One shaft carries a servo motor's rotor, output hub and encoder. All positions run rearwards from the mounting face. The hub fits 19 h6 from the end at -35, with a 6 mm key 25 mm long and an M6 thread. A 20 mm seal lies from -2.5 to 2.5, a 20 x 14 mm bearing from 4 to 18, held both ways with a 1.2 mm circlip in front, and a 15 x 11 mm bearing from 84 to 95. The 24 mm rotor core, with a 4 x 4 x 40 mm key, fills 30 to 75, with a 2.5 mm press-fitted ring at each end. The encoder's 9 mm bore has a flat 3.5 mm from the axis, in line with both keys; its hub stops at 101 and takes an M4 screw. Loads are 7.17 N m, 390 N across at -17.5 and 150 N along. Build rate: 20,000 a year.

The fits decide the shape; strength follows easily. Bending is highest in the front bearing, where the shaft is 20 mm across: 390 x 28.5 / 785 = 14 MPa nominal. C45 bar is ample and hardens under the seal lip. The piece is turned, milled, induction hardened there and ground between centres.

A 26 mm collar from 18 to 27.5 mm stops the front bearing on one side and the front ring on the other. From it the steps fall towards both ends, so everything slides on from its own side. The journals are 0.002 to 0.009 mm over the bearing bores, and the core seat is 24.05 mm for a press fit. A shoulder at -5.5 stops the hub before it can reach the seal.

The two keyways and the encoder's flat share one angular line, which clocks the encoder to the magnets. The stub ends at 116 mm. Both end threads have conical mouths that serve as grinding centres.

CAD program (build123d, mm):

```python
"""Shaft."""

import math
from build123d import *

LEAD_IN = 0.5
FRONT_BEARING, FRONT_BEARING_Z = (20, 28.6, 47, 14), 4  # 6204: bore, inner ring, outside, width
SHAFT_GROOVE_D = 19
SHAFT_GROOVE_W = 1.3
COLLAR_Z = FRONT_BEARING_Z + FRONT_BEARING[3]
SHEETS = 90
SHEET_T = 0.5
STACK_Z = 30
STACK_L = SHEETS * SHEET_T
STACK_MID, STACK_END = STACK_Z + STACK_L / 2, STACK_Z + STACK_L
SHAFT_D = 19 - 0.01
SHAFT_OUT = 35
HUB_SEAT_L = 29.5  # a hub that is drawn home stops on the shoulder, 3 before the seal
JOURNAL_OVER = 0.005
KEYWAY_UNDER = 0.02
KEY, KEY_DEPTH = (6, 25), 3.5  # DIN 6885 form AB: width and height, length
END_THREAD, END_THREAD_L = 6, 20
COLLAR_D = 26
CORE_ID = 24
NECK_D = 20
CORE_SEAT_D = CORE_ID + 0.05
CORE_KEY = (4, 40)
CORE_KEY_DEPTH = 2.5
RING_T = 2.5
STUB_D, STUB_Z, STUB_END, STUB_THREAD_L, SPINDLE_D = 9, 101, 116, 10, 14  # encoder end
STUB_FLAT, STUB_FLAT_L = 3.5, 5  # from the axis, in line with the keys: it clocks the encoder to the magnets
REAR_BEARING, REAR_BEARING_Z = (15, 21.4, 35, 11), 84  # 6202, tight on the shaft; its outer ring slides in the motor's frame
WAVE_Z = REAR_BEARING_Z + REAR_BEARING[3]


def half_section(*points, round_at=(), radius=1):
    """A section to revolve, from (radius, z) corners; those numbered in round_at are rounded."""
    with BuildSketch(Plane.XZ) as section:
        with BuildLine():
            Polyline(*points, close=True)
        make_face()
        for k in round_at:
            fillet(section.vertices().sort_by_distance(points[k])[0], radius)
    return section.sketch


def tube(outside, inside, length):
    with BuildPart() as piece:
        with BuildSketch():
            Circle(outside / 2)
            Circle(inside / 2, mode=Mode.SUBTRACT)
        extrude(amount=length)
    return piece.part


SHAFT_STEPS = [(SHAFT_D, HUB_SEAT_L - SHAFT_OUT), (FRONT_BEARING[0] + JOURNAL_OVER, COLLAR_Z), (COLLAR_D, STACK_Z - RING_T),
               (CORE_SEAT_D, STACK_END + RING_T + 1.5), (NECK_D, REAR_BEARING_Z), (REAR_BEARING[0] + JOURNAL_OVER, WAVE_Z + 0.5),
               (SPINDLE_D, STUB_Z), (STUB_D, STUB_END)]
TAP_DRILL, TAP_RUNOUT = {3: 2.5, 4: 3.3, 6: 5}, 3


def shaft_edge():
    """(radius, z) along the shaft, with a lead-in on each step but the collar."""
    edge, z = [], -SHAFT_OUT
    for d, end in SHAFT_STEPS:
        r = d / 2
        edge += [(r - LEAD_IN, z), (r, z + LEAD_IN)] if z < COLLAR_Z else [(r, z)]
        edge += [(r, end - LEAD_IN), (r - LEAD_IN, end)] if z > COLLAR_Z else [(r, end)]
        z = end
    return [p for p, before in zip(edge, [(0, 0), *edge]) if math.dist(p, before) > 0.05]


with BuildPart() as shaft:
    revolve(half_section((0, -SHAFT_OUT), *shaft_edge(), (0, STUB_END)), Axis.Z)
    with Locations((0, 0, FRONT_BEARING_Z - SHAFT_GROOVE_W)):
        add(tube(COLLAR_D, SHAFT_GROOVE_D, SHAFT_GROOVE_W), mode=Mode.SUBTRACT)
    for face, way, d, length in ((-SHAFT_OUT, 1, END_THREAD, END_THREAD_L), (STUB_END, -1, 4, STUB_THREAD_L)):  # tapped centre holes
        core, deep = TAP_DRILL[d] / 2, length + TAP_RUNOUT
        hole = [(0, 0), (d / 2 + 0.4, 0), (d / 2, 0.7), (d / 2, length), (core, length), (core, deep), (0, deep + core * math.tan(math.radians(20)))]
        revolve(half_section(*[(r, face + way * z) for r, z in hole]), Axis.Z, mode=Mode.SUBTRACT)
    with BuildSketch(Plane.YZ.offset(SHAFT_D / 2 - KEY_DEPTH)), Locations((0, -SHAFT_OUT)):
        SlotOverall(2 * KEY[1], KEY[0] - KEYWAY_UNDER, rotation=90)
    with BuildSketch(Plane.YZ.offset(CORE_ID / 2 - CORE_KEY_DEPTH)), Locations((0, STACK_MID)):
        SlotOverall(CORE_KEY[1], CORE_KEY[0] - KEYWAY_UNDER, rotation=90)
    extrude(amount=KEY[0], mode=Mode.SUBTRACT)
    with Locations((STUB_FLAT, 0, STUB_END)):
        Box(STUB_D, STUB_D, STUB_FLAT_L, align=(Align.MIN, Align.CENTER, Align.MAX), mode=Mode.SUBTRACT)

result = shaft.part
```
